- Rear corner post in the body frame of a delivery robot; left and right, 4,000 a year.
- It stands between a floor plate and a roof plate, 638 mm apart. Each is held by one M5 screw on the post's axis.
- Heights from the floor plate: a shelf fastens to the inner face at 320 mm. On the rear face, two braces fasten at 53 and 538 mm and three tabs of a moulded side panel at 88, 358 and 598 mm. All use M4 screws.
- Across the robot there are 50 mm between the cargo liner and the side panel.
- The moulded panel's tabs may sit up to 1 mm off their nominal height.
- Load: up to 50 N from the shelf, the weight of roof and cap, and hand pushes on the body.

Six fastenings on two faces, three of them to a moulding that varies in height, call for a post on which a nut can slide. Standard 20 x 20 mm slotted aluminium profile does this without one cross hole. A drilled square tube would need six threaded inserts at fixed heights.

The profile is sawn to 638 mm and anodised. Its core hole is tapped M5, 14 mm deep, at both ends. Those threads are the only machining after the saw, and they hold floor and roof directly.

All four sides have the same 6 mm slot, so the post has no left or right, front or rear, and can be turned end for end. The nuts are slid in from the top before the roof goes on.

The load is small for this section, and the 20 mm width leaves room for the side panel's tabs beside it.

The part in build123d (millimetres):

```python
"""Upright."""

from build123d import *

LEDGE_Z = 276
FLOOR_T = 6
FLOOR_TOP = LEDGE_Z + FLOOR_T
ROOF_Z = 920
FRAME_H = ROOF_Z - FLOOR_TOP
UPRIGHT = 20
UP = (0, 0, 1)
DOWN = (0, 0, -1)
HANGING = (Align.CENTER, Align.CENTER, Align.MAX)


def facing(way, points):
    return [Plane(origin=p, z_dir=way).location for p in points]


def holes(places, d, depth, start=0):
    """Holes that begin start under each place and run depth further against its z."""
    with Locations(*[at * Pos(0, 0, -start) for at in places]):
        Cylinder(d / 2, depth, align=HANGING, mode=Mode.SUBTRACT)


def symmetric(half):
    return half + [(-x, y) for x, y in reversed(half)]


END_THREAD = 14
TAP_CORE_5 = 4.2


def upright_section():
    slot = symmetric([(3.1, 11), (3.1, 8.2), (5.5, 8.2), (5.5, 6.7), (2.8, 4)])
    with BuildSketch() as section:
        RectangleRounded(UPRIGHT, UPRIGHT, 1)
        with PolarLocations(0, 4):
            Polygon(*slot[::-1], align=None, mode=Mode.SUBTRACT)
        Circle(TAP_CORE_5 / 2, mode=Mode.SUBTRACT)
    return section.sketch


with BuildPart() as upright:
    extrude(upright_section(), amount=FRAME_H, dir=UP)
    holes(facing(UP, [(0, 0, FRAME_H)]) + facing(DOWN, [(0, 0, 0)]), 5, END_THREAD)

result = upright.part
```
